A lift frame needs a target that tells two inductive switches when it is fully down and fully up. One per vehicle, 500 a year.

Zero is the axis of a lift screw and, with the frame down, the underside of the frame's boss round it. The boss is 72 across; a nut flange covers its middle up to 22 either way in y. Below it a pulley, 70 in diameter, turns from 13 to 49 down.

Both switches look towards the screw. Their faces are at x = 46, their sensing centres at y = 6, one at z = −64 and one at z = +12. Their housings begin at y = 17 and run towards negative y. The lower one senses steel up to 5 mm away, the upper one up to 8. The frame rises 60. The upper switch must see nothing until the end of the stroke.

Inductive switches see steel best, so this is a strip of 3 mm S235, laser-cut, bent once and zinc-plated. Two M4 screws hold its foot to the boss. The strip is 14 wide and centred on y = 30, so it clears the nut's flange by 1 mm.

The leg hangs at x = 40 to 43: 5 outside the pulley and 3 from the switches' faces, inside their range.

It drops 64 and ends in a paddle 16 high that reaches across to y = −4, past the sensing centres. With the frame down, the paddle's lower edge is level with the lower switch. After 60 of lift its upper edge is at −48 + 60 = +12, level with the upper one. The leg itself stays at y = 23 and beyond, 6 beside the housings, so it can pass the upper switch without tripping it.

The part in build123d (millimetres):

```python
"""Limit flag. Hangs under the lift frame; its steel paddle passes the two inductive switches, and its stalk stays beside them.

The origin is on the boss's underside in the middle of the strip's width, at the brief's y = 30; x and z are the brief's.
"""

from build123d import *

CLEAR = {3: 3.4, 4: 4.5, 5: 5.5, 6: 6.6, 8: 9}  # clearance holes
BRACKET_T = 3
BRACKET_R = 3
FLAG_W = 14
FLAG_X = 43
FLAG_DROP = 64
FLAG_PADDLE = (41, 16)
FLAG_SCREW_X = 8


def bent(points, thickness, radius):
    """The section of a strip that is folded at these corners of its middle line."""
    with BuildSketch() as section:
        with BuildLine():
            FilletPolyline(*points, radius=radius + thickness / 2)
        trace(line_width=thickness)
    return section.sketch


FLAG_SECTION = [(-2 * FLAG_SCREW_X, -BRACKET_T / 2), (FLAG_X - BRACKET_T / 2, -BRACKET_T / 2), (FLAG_X - BRACKET_T / 2, -FLAG_DROP)]

with BuildPart() as part:
    with BuildSketch(Plane.XZ):
        add(bent(FLAG_SECTION, BRACKET_T, BRACKET_R))
    extrude(amount=FLAG_W / 2, both=True)
    with Locations((FLAG_X, FLAG_W / 2, -FLAG_DROP)):
        Box(BRACKET_T, *FLAG_PADDLE, align=(Align.MAX, Align.MAX, Align.MIN))
    with GridLocations(2 * FLAG_SCREW_X, 0, 2, 1):
        Hole(CLEAR[4] / 2, BRACKET_T)

result = part.part
```
